- Piston rod of a spring cylinder on a robot arm. It is always in tension: 4.8 to 14.5 kN.
- Upper end: against a piston hub with a Ø22 through hole.
- Lower end: against the flat foot of an eye with an M20 thread. With both in place, hub face and eye foot are 774 mm apart.
- Between them it slides 292 mm through a bronze bush and a wiper. Both are chosen to suit the rod; the bush's seat in the cylinder is Ø44.
- Oil mist and scale reach the part that comes out.
- One per robot, 300 robots a year.

Tension alone would allow a thin rod. The end threads and the bush decide the diameter. I take Ø36, which leaves 8 mm of steel round an M20 thread and 4 mm for a bush in the Ø44 seat.

At the thread about 704 mm² remain, so 14.5 kN gives 21 MPa. The M20 stud itself, with 245 mm², sees 59 MPa.

Ground, hardened shaft is sold in this size. I only cut it off a little over length, face both ends square at 774 mm, tap them 32 mm deep and turn a lead-in on the lower one. There is no shoulder to turn, since hub and eye bear on the flat ends. Hard chrome, 10 µm, protects the surface that leaves the cylinder and slides back through wiper and bush.

Until it is stretched over the rod, the wiper's lip is narrower than Ø36, and a sharp end would cut it when the two are put together. So the lower end has a lead-in 4 mm long at 20° to the axis, down to about Ø33, with its edges rounded. At the tip this leaves 6.5 mm of steel round the thread, and a flat ring of about 510 mm² for the eye to bear on. In service the lead-in stays outside the wiper, so it needs no chrome. The upper end meets no lip; its edge is rounded by 0.5 mm to spare the fitter's hands.

CAD program (build123d, mm):

```python
"""Pull rod."""

import math
from collections import namedtuple
from build123d import *

X, Y, Z = Vector(1, 0, 0), Vector(0, 1, 0), Vector(0, 0, 1)
SUB = Mode.SUBTRACT
STOCK = 3  # machining stock on castings
GROOVES = {2: (3, 1.5), 3: (4.2, 2.3)}  # for an O-ring's cord: width, depth
PITCH = {3: 0.5, 4: 0.7, 5: 0.8, 6: 1, 8: 1.25, 10: 1.5, 12: 1.75, 16: 2, 18: 1.5, 20: 2.5, 24: 3, 27: 2}  # M18 and M27 are fine


def polar(r, angle, u=0, v=0):
    return u + r * math.cos(math.radians(angle)), v + r * math.sin(math.radians(angle))


SHOULDER_X, SHOULDER_Z = 300, 814.5
LOWER_L = 1280
ANCHOR = Vector(SHOULDER_X, 253, SHOULDER_Z + 285)  # lower pin of the balancer
EYE_FOOT = 66
SHORTEST = LOWER_L - (ANCHOR.Z - SHOULDER_Z)
PISTON_TOP = -110
PISTON_HUB = 45
PULL_D = 36
PULL_L = SHORTEST - EYE_FOOT + PISTON_TOP - PISTON_HUB
PULL_LEAD = 4  # length of the lower end's lead-in, which spares the wiper's lip
PULL_TIP = PULL_D - 2 * PULL_LEAD * math.tan(math.radians(20))  # about 33 across


def top(z):
    return Plane.XY.offset(z)


def polygon(plane, points, r=0):
    """A polygon; a third number rounds that corner, r all others."""
    spots, ends = [Vector(p[0], p[1]) for p in points], []
    for k, p in enumerate(spots):
        radius = points[k][2] if len(points[k]) > 2 else r
        a, b = (spots[k - 1] - p).normalized(), (spots[(k + 1) % len(spots)] - p).normalized()
        half = math.acos(max(-1, min(1, a.dot(b)))) / 2
        ends.append((p + a * (radius / math.tan(half)), p + (a + b).normalized() * (radius / math.sin(half) - radius), p + b * (radius / math.tan(half))) if radius else (p,))
    edges = []
    for here, there in zip(ends, ends[1:] + ends[:1]):
        edges += [Edge.make_three_point_arc(*here)] if len(here) > 1 else []
        edges += [Edge.make_line(here[-1], there[0])] if (here[-1] - there[0]).length > 1e-6 else []
    return plane * Face(Wire(edges))


def belt(plane, circles, grow=0):
    """The outline that runs anticlockwise round circles (u, v, r); a negative radius is a hollow."""
    circles = [(u, v, r + grow) for u, v, r in circles]
    pairs = list(zip(circles, circles[1:] + circles[:1]))
    normals = [math.degrees(math.atan2(b[1] - a[1], b[0] - a[0]) - math.acos((a[2] - b[2]) / math.dist(a[:2], b[:2]))) for a, b in pairs]
    edges = []
    for k, (a, b) in enumerate(pairs):
        sweep = (normals[k] - normals[k - 1]) % 360 - (360 if a[2] < 0 else 0)
        edges.append(Edge.make_three_point_arc(*(polar(a[2], normals[k] - sweep * t, *a[:2]) for t in (1, 0.5, 0))))
        edges.append(Edge.make_line(polar(a[2], normals[k], *a[:2]), polar(b[2], normals[k], *b[:2])))
    return plane * Face(Wire(edges))


def oblong(plane, u0, u1, v0, v1, r=0):
    return polygon(plane, [(u0, v0), (u1, v0), (u1, v1), (u0, v1)], r)


def centred(plane, size, r=0, u=0, v=0):
    return oblong(plane, u - size[0] / 2, u + size[0] / 2, v - size[1] / 2, v + size[1] / 2, r)


def at(point, way=Z, x=None):
    return Location(Plane(Vector(point), x_dir=x or (Y if abs(way.X) > 0.999 else X - way * way.X), z_dir=way))


def cylinder(point, way, d, length):
    return Solid.make_cylinder(d / 2, length, Plane(at(point, way)))


def spun(section, point=(0, 0, 0), way=Z):
    return at(point, way) * Solid.revolve(polygon(Plane.XZ, section), 360, Axis.Z)


Cut = namedtuple("Cut", "kind name places way d depth inner above")


def feature(kind):
    def cut(name, places, way, d, depth=0, inner=0, above=0):
        return Cut(kind, name, [Vector(p) for p in (places if isinstance(places, list) else [places])], way, d, depth, inner, above or (STOCK + 1 if kind in ("face", "spigot", "flat") else STOCK + 2 if kind == "back" else 0))
    return cut


drilled, reamed, tapped, tapped_through, sunk, skimmed = map(feature, ("drill", "ream", "tap", "tap through", "sink", "turn"))
LEAD = 0.8  # lead-in of bores and spigots


def core_size(d):
    return round(d - PITCH[d], 1)


def cutter(c):
    """What a feature takes away at one place, along Z."""
    if c.kind == "turn":
        return spun(c.d)
    if c.kind in ("flat", "keyseat"):
        return Solid.extrude(centred(top(0), c.d[:2], c.d[2]), Z * c.above)
    if c.kind == "channel":
        return Solid.extrude((belt(top(0), c.d, GROOVES[2][0] / 2) - belt(top(0), c.d, -GROOVES[2][0] / 2)).face(), -Z * c.depth)
    r, low = c.d / 2, -c.depth
    if c.kind == "tap":
        core, floor = core_size(c.d) / 2, low - 3 * PITCH[c.d]
        return spun([(0, 1), (r, 1), (r, low), (core, low), (core, floor), (0, floor - 0.6 * core)])
    return spun({"face": [(c.inner / 2, 0), (r, 0), (r, c.above), (c.inner / 2, c.above)],
                 "back": [(0, 0), (r, 0), (r, -c.above), (0, -c.above)],
                 "groove": [(0, 0), (r, 0), (r, -c.above), (0, -c.above)],
                 "bore": [(0, low), (r, low), (r, -LEAD), (r + LEAD, 0), (0, 0)],
                 "spigot": [(c.inner / 2, 0), (r, 0), (r, c.above), (c.inner / 2 - LEAD, c.above), (c.inner / 2 - LEAD, c.depth), (c.inner / 2, c.depth - LEAD)],
                 "ream": [(0, 1), (r, 1), (r, low), (r - 0.04, low), (r - 0.04, low - 0.6), (0, low - 0.6 - 0.6 * (r - 0.1))],
                 "drill": [(0, c.above + 1), (r, c.above + 1), (r, low), (0, low - 0.6 * r)],
                 }.get(c.kind, [(0, c.above + 1), (r, c.above + 1), (r, low), (0, low)]))


def machine(cuts):
    if cuts:
        add([at(p, c.way) * cutter(c) for c in cuts for p in c.places], mode=SUB)


PULL_ROD_CUTS = [tapped("piston screw", (0, 0, 0), Z, 20, 32), tapped("eye stud", (0, 0, -PULL_L), -Z, 20, 32)]
blank = spun([(0, 0), (PULL_D / 2, 0, 0.5), (PULL_D / 2, PULL_L - PULL_LEAD, 2), (PULL_TIP / 2, PULL_L, 0.5), (0, PULL_L)], way=-Z)  # third numbers round the edges
cuts = PULL_ROD_CUTS

with BuildPart() as part:
    add(blank)
    machine(cuts)

result = part.part
```
